Design the belly plate that carries a target drone's landing gear and launcher hook.

- Datum: rear face of the front frame (6 mm thick), on the midplane. The next frame's front face is at x = 118 and is 9 mm thick.
- The underside lies 69 mm under the thrust line and is part of the aircraft's outside.
- The fuselage shells curve in beneath it. Measured 8 mm above the underside, their inside is about 55 mm from the midplane in front and 72 mm behind.
- Landing gear: M6 bolts at x = 88, y = ±20, and x = 108, y = ±42. Each wheel pushes up with 1,000 N. Above the plate the bolts go into a 4 mm aluminium angle, which is bolted to the next frame.
- Hook: a 6 mm tongue from x = 18 to 70 on the midplane; its angles take M5 bolts at x = 21 and 69, y = ±19. It pulls forward with 1,350 N, 54 mm under the plate's middle.
- Two upright 6 mm cheeks at y = ±32 have tabs from x = 42 to 66. A tenon ties each cheek to the front frame.
- Wet grass and petrol; 150 a year.

The hook's pull tips the plate: 1,350 × 54 / 118 = 618 N, up at one end and down at the other. I therefore tie it at both ends and along both sides.

It is 9 mm birch plywood, laser cut. Tabs 32 mm wide run through the full thickness of both frames. Between the frames the plate reaches from shell to shell, and a router bevels its sides from below to the shells' curve. A square edge would touch only along a line; the bevel gives the adhesive a face.

The tongue and the cheeks' tabs have slots with 0.15 mm of play on each side, so these parts locate themselves before they are fixed. The gear's holes are 6.6 mm and the angles' 5.5 mm, which leaves the bolts free.

Because the underside is exposed, the whole plate is sealed with two-pack epoxy that withstands petrol and water.

The part in CadQuery (millimetres):

```python
"""Gear plate. Its sides are bevelled from below, to lie on the shells.

x runs aft from the propeller plane: the brief's datum is at x = 438. The plate's underside lies on z = 0;
the heights in HULL and GEAR_Z count from the thrust line.
"""

import math
import cadquery as cq

BOND = 0.1  # methacrylate adhesive between a skin and what it lies on
PLAY = 0.15  # each side of a tab in its slot
DRAFT = 0.05  # slope of all formed walls against their pull
HULL_WALL = 2
INSIDE = HULL_WALL + BOND  # what is bonded into the hull ends this far under its surface
HULL = [  # x, half width, keel, crown, height of the widest line
    (215, 48, -46, 42, 2),
    (320, 67, -60, 58, 8),
    (430, 82, -72, 69, 11),
    (560, 91, -82, 75, 11),
    (700, 94, -88, 76, 8),
    (860, 91, -91, 70, 1),
    (1100, 77, -89, 52, -12),
    (1340, 58, -80, 30, -21),
    (1600, 38, -63, 9, -24),
    (1842, 21, -46, -8, -25),
]
CROWN_FULL, KEEL_FULL = 3.1, 3.4  # fullness of the sections: 2 is an ellipse
SIDES = (-1, 1)  # left, right


def between(a, b, t):
    return a + (b - a) * t


def hull_row(x):
    """Half width, keel, crown and widest line at x, on smooth curves through HULL."""
    k = max(0, min(len(HULL) - 2, sum(row[0] <= x for row in HULL) - 1))

    def slope(i, j):
        if i in (0, len(HULL) - 1):
            a, b = HULL[min(i, len(HULL) - 2):][:2]
            chord = (b[j] - a[j]) / (b[0] - a[0])
            return 1.5 * chord - 0.5 * slope(1 if i == 0 else i - 1, j)
        a, b, c = HULL[i - 1:i + 2]
        return between((b[j] - a[j]) / (b[0] - a[0]), (c[j] - b[j]) / (c[0] - b[0]), (b[0] - a[0]) / (c[0] - a[0]))

    a, b = HULL[k:k + 2]
    h = b[0] - a[0]
    t = (x - a[0]) / h
    return [(1 + 2 * t) * (1 - t) ** 2 * a[j] + t * (1 - t) ** 2 * h * slope(k, j) + t * t * (3 - 2 * t) * b[j] + t * t * (t - 1) * h * slope(k + 1, j) for j in range(1, 5)]


def hull_point(row, turn, inset=0):
    """(y, z) on a section, from the crown (turn 0) over the right side to the keel (turn 1)."""
    def spot(turn):
        half, keel, crown, mid = row
        s, c = math.sin(math.pi * turn), math.cos(math.pi * turn)
        high, n = (crown - mid, CROWN_FULL) if c > 0 else (mid - keel, KEEL_FULL)
        r = (abs(s) ** n + abs(c) ** n) ** (-1 / n)
        return cq.Vector(half * r * s, mid + (high - DRAFT * half * r * s) * r * c)

    along = (spot(turn + 1e-4) - spot(turn - 1e-4)).normalized()
    p = spot(turn) + (cq.Vector(along.y, -along.x) if 0 < turn < 1 else cq.Vector(0, 2 * turn - 1)) * inset
    return p.x, p.y


def hull_curve(x, inset, side):
    """One half of the section at x, from the crown to the keel."""
    row = hull_row(x)
    points = [cq.Vector(x, side * y, z) for y, z in (hull_point(row, k / 16, inset) for k in range(17))]
    ways = [cq.Vector(0, side * way, -DRAFT) * (b - a).Length for way, a, b in ((1, *points[:2]), (-1, *points[-2:]))]
    return cq.Edge.makeSpline(points, tangents=ways, parameters=list(range(17)), scale=False)


def hull_body(inset):
    """Both halves of the hull."""
    wires = []
    for k in range(25):
        x = between(HULL[0][0], HULL[-1][0], k / 24)
        wires.append(cq.Wire.assembleEdges([hull_curve(x, inset, 1), hull_curve(x, inset, -1)]))
    return cq.Workplane(obj=cq.Solid.makeLoft(wires))


def hull_side(x, z, inset=0):
    """How far the hull's side lies from the centre plane."""
    low, high = 0, 1
    for _ in range(30):
        turn = (low + high) / 2
        low, high = (turn, high) if hull_point(hull_row(x), turn, inset)[1] > z else (low, turn)
    return hull_point(hull_row(x), turn, inset)[0]


NOSE_FRAME = (432, 6)
GEAR_FRAME = (556, 9)
GEAR_Z = -69
GEAR_PLATE_T = 9
GEAR_PLATE_TAB = 16  # half the width of the tabs in the frames
GEAR_X = 536
GEAR_BOLTS = [(x, side * y) for x, y in ((-10, 20), (10, 42)) for side in SIDES]  # staggered, so that no cross-section of the landing gear's leg has two holes
GEAR_PLATE_BEVEL = 8
CHEEK_Y = 32
CHEEK_T = 6
CHEEK_TAB = (480, 504)
HOOK_T = 6
HOOK_TONGUE = (456, 508)
ANGLE_BOLT_X = (459, 507)
ANGLE_BOLT_Y = 19


def wall_line(x0, x1, z):
    """Points along the right wall at a height."""
    return [(x, hull_side(x, z, INSIDE)) for x in (between(x0, x1, k / 6) for k in range(7))]


def gear_plate_blank():
    """The plate from wall to wall, with a tab in the frame at each end."""
    right = wall_line(sum(NOSE_FRAME), GEAR_FRAME[0], GEAR_Z + GEAR_PLATE_BEVEL)
    left = [(x, -y) for x, y in reversed(right)]
    front, rear = NOSE_FRAME[0], sum(GEAR_FRAME)
    return (
        cq.Workplane("XY")
        .moveTo(*right[0])
        .spline(right[1:], includeCurrent=True)
        .lineTo(*left[0])
        .spline(left[1:], includeCurrent=True)
        .close()
        .extrude(GEAR_PLATE_T)
        .union(
            cq.Workplane("XY")
            .center((front + rear) / 2, 0)
            .rect(rear - front, 2 * GEAR_PLATE_TAB)
            .extrude(GEAR_PLATE_T)
        )
        .pushPoints([(sum(HOOK_TONGUE) / 2, 0)])
        .rect(HOOK_TONGUE[1] - HOOK_TONGUE[0] + 2 * PLAY, HOOK_T + 2 * PLAY)
        .cutThruAll()
        .pushPoints([(sum(CHEEK_TAB) / 2, side * CHEEK_Y) for side in SIDES])
        .rect(CHEEK_TAB[1] - CHEEK_TAB[0] + 2 * PLAY, CHEEK_T + 2 * PLAY)
        .cutThruAll()
        .pushPoints([(GEAR_X + x, y) for x, y in GEAR_BOLTS])
        .circle(6.6 / 2)
        .cutThruAll()
        .pushPoints([(x, side * ANGLE_BOLT_Y) for x in ANGLE_BOLT_X for side in SIDES])
        .circle(5.5 / 2)
        .cutThruAll()
    )


result = gear_plate_blank().intersect(hull_body(INSIDE).translate((0, 0, -GEAR_Z)))
```
